- Hangs a tilting camera head under a small drone's nose.
- Datum: tilt axis; x across, y aft, z up.
- Hull: flat underside at z 12, 1.2 thick, 1.7 mm screws from above at (±15.8, 11). A hole 3.4 x 6 at (−15.8, 3) takes the head's lead. Wall behind at y 19.7, ground at z −16.2.
- Head: |x| < 12.7, trunnions 5.6 across, to x −15.4 and +14.3. It tilts 90°, from ahead to down, and reaches 15.7 from the axis in front and 11.7 behind. Its ribbon loops aft, below z 7.
- The servo sits in the head, which arrives with horn, lead and plug fitted. The horn must stand still: x 15.2 to 16.4, arms up and down to z ±6.3, half-width 2.4 at the hub and 1.2 at the tips.
- Two identical caps close the trunnions from below at z 0, with pilot holes for 1.4 mm screws at (±15.8, ±6.1).
- Loads: 15 mN m from the servo, 1 N at landing.
- 200,000 a year.

The head arrives with servo, horn and plug already fitted, so it cannot be threaded through closed bearings. I divide the supports at the tilt axis. This ABS moulding has the upper half of each bearing, and the caps close the lower half. The half bores are 5.8 mm for 5.6 mm trunnions.

Each side is a hollow half-round cheek of 9.3 mm radius with walls of about 1.1 mm, under a post that runs aft to its hull screw. A bridge from z 7 to 12 ties the posts together, and the ribbon loops under it. The cheeks' inner faces stand 26 mm apart.

In the left cheek, a rib has a tapered notch for the horn's upper arm. It is 0.03 mm tighter than the horn, so closing the cap wedges the horn without play. In the right one, a slot 1.8 mm wide opens toward the head, so the lead is laid in sideways with its plug on. One screw in front holds each cap, and one peg behind locates it. The left screw's 3 mm head room is cut through the horn's rib too, which takes the rib's end back to about y −4.6. A rib that ran on to y −5.2 would stand 0.45 mm in the path of the screw's 2.7 mm head, and the screw couldn't seat.

The model, in CadQuery:

```python
"""Camera bracket."""

import math
import cadquery as cq

THIN = 1.0  # wall of small covers and floors
PIN_DRAFT = 0.75
SMALL, LARGE = 1.4, 1.7  # tapping screws
PILOT = {SMALL: 1.1, LARGE: 1.35}
CLEAR = {SMALL: 1.6, LARGE: 1.9}
HEAD_ROOM = {SMALL: 3.0, LARGE: 3.5}
TILT_Z = 13.8
CHIN_Z = 25.8
TRUNNION_D = 5.6
HORN_X0 = 15.2
HORN_X1 = 16.4
HORN_GRIP = 0.03
HORN = [(2.4, 0), (1.2, 6.3)]  # hub and tip of one arm of the servo's horn, in (y, z)
CHEEK = [(13, 9.3), (17.6, 9.3), (18.6, 8.3), (18.7, 7.4), (19.9, 6.9), (20, 5.6), (21, 5.1), (21.3, 0)]  # x, radius
CHEEK_ROOM = [(14.15, 8.15), (17.2, 8.15), (17.6, 6.3), (18.9, 5.7), (19, 4.3), (20, 3.9), (20.2, 0)]
CHEEK_X, CHEEK_SCREW_Y, BRACKET_SCREW_Y, CHEEK_WIRE_Y = 15.8, 6.1, 11, 3
WIRE_SLOT = (-CHEEK_X, -12, 1, 2.8)  # the servo's lead is laid in from the side, with its plug on
BRIDGE_Z = 7  # the flex loops under it


def slope(length, draft):
    return abs(length) * math.tan(math.radians(draft))


def drafted(x0, x1, y0, y1, z0, z1, draft=PIN_DRAFT):
    """A rectangle at z0 that narrows by its draft on the way to z1."""
    w, h, by = x1 - x0, y1 - y0, slope(z1 - z0, draft)
    return (
        cq.Workplane("XY", origin=((x0 + x1) / 2, (y0 + y1) / 2, z0))
        .rect(w, h)
        .workplane(offset=z1 - z0)
        .rect(w - 2 * by, h - 2 * by)
        .loft(ruled=True)
    )


def pegs(places, d, z0, z1, draft=PIN_DRAFT):
    """Rounds of diameter d at z0 that narrow by their draft on the way to z1."""
    plane = cq.Workplane("XY", origin=(0, 0, z0)).pushPoints(places)
    if not draft:
        return plane.circle(d / 2).extrude(z1 - z0)
    cone = cq.Solid.makeCone(
        d / 2, d / 2 - slope(z1 - z0, draft), abs(z1 - z0), cq.Vector(0, 0, 0), cq.Vector(0, 0, math.copysign(1, z1 - z0))
    )
    return plane.eachpoint(lambda loc: cone.moved(loc), True)


def cheek(profile, draft=PIN_DRAFT):
    """The upper half of a round, stepped cheek."""
    x, r = profile[0]
    drum = cq.Workplane("XY").polyline([(x - 1, 0), (x - 1, r), *profile[1:]]).close().revolve(360, (0, 0, 0), (1, 0, 0))
    return drum.intersect(drafted(x, 30, -12, 12, 0, 12, draft))


def bracket_room(wall):
    """The room in the +x cheek and in the post above it."""
    post = drafted(13 + wall, 18.2 - wall, -3.5 + wall, 5.6 - wall, 0, CHIN_Z - TILT_Z - wall)
    return cheek(CHEEK_ROOM, -PIN_DRAFT if wall < THIN else PIN_DRAFT).union(post)


def post_section(by):
    """The post's outline, moved inward."""
    return cq.Sketch().rect(5.5 - 2 * by, 17.5 - 2 * by).vertices(">X").fillet(1 - by)


top, xs = CHIN_Z - TILT_Z, (-CHEEK_X, CHEEK_X)
screws, mounts = [(x, -CHEEK_SCREW_Y) for x in xs], [(x, BRACKET_SCREW_Y) for x in xs]

# cheeks, posts and the bridge between them
post = (
    cq.Workplane("XY")
    .placeSketch(post_section(0), post_section(slope(top, PIN_DRAFT)).moved(cq.Location(cq.Vector(0, 0, top))))
    .loft(ruled=True)
    .translate((15.75, 5.25, 0))
)
bracket = cheek(CHEEK).union(post).cut(bracket_room(THIN)).mirror("YZ", union=True)
bracket = bracket.union(drafted(-13.9, 13.9, 12.85, 13.9, BRIDGE_Z, top))

# screw posts in the cheeks
for x in xs:
    drum = cq.Workplane("YZ", origin=(x - 2.2, 0, 0)).circle(17.6 / 2).extrude(4.3)
    for y in (-CHEEK_SCREW_Y - 0.3, CHEEK_SCREW_Y + 0.9):
        bracket = bracket.union(drafted(x - 2.5, x + 2.5, y - 2.4, y + 2.4, 10, 0).intersect(drum))

# a rib across the left cheek, in which one arm of the servo's horn is wedged when the cap is screwed on
rib = drafted(HORN_X0, HORN_X1, -5.2, 5.2, 0, 12, -PIN_DRAFT).intersect(bracket_room(THIN / 2))
(hub, _), (tip, reach) = HORN
grip = [(hub - HORN_GRIP / 2, 0), (tip - HORN_GRIP / 2, reach), (tip - 0.2, reach + 0.3)]
horn = (
    cq.Workplane("YZ", origin=(HORN_X0 - 0.3, 0, 0))
    .polyline(grip + [(-y, z) for y, z in reversed(grip)])
    .close()
    .extrude(HORN_X1 - HORN_X0 + 0.6)
)
bracket = bracket.union(rib).cut(horn)  # before the head room, which trims the rib's front end

bracket = (
    bracket.cut(pegs(screws, HEAD_ROOM[SMALL], THIN, 10, -PIN_DRAFT))
    .cut(pegs(screws, CLEAR[SMALL], 0, THIN, 0))
    .union(pegs([(x, CHEEK_SCREW_Y) for x in xs], PILOT[SMALL] - 0.15, 0, -1.5, 0))  # locate the caps
    .cut(pegs(mounts, 3, 0, top - 6.5))
    .cut(pegs([(x, 7.2) for x in xs], 2.8, top, 3))  # core the posts
    .cut(pegs(mounts, PILOT[LARGE], top, top - 5.4))
    .cut(cq.Workplane("YZ", origin=(-14.6, 0, 0)).circle((TRUNNION_D + 0.2) / 2).extrude(29.2))
    .cut(pegs([(-CHEEK_X + 0.2, CHEEK_WIRE_Y)], 2.8, top - THIN - 0.1, top, 0))
    .cut(drafted(*WIRE_SLOT, 0, top))
)

result = bracket
```
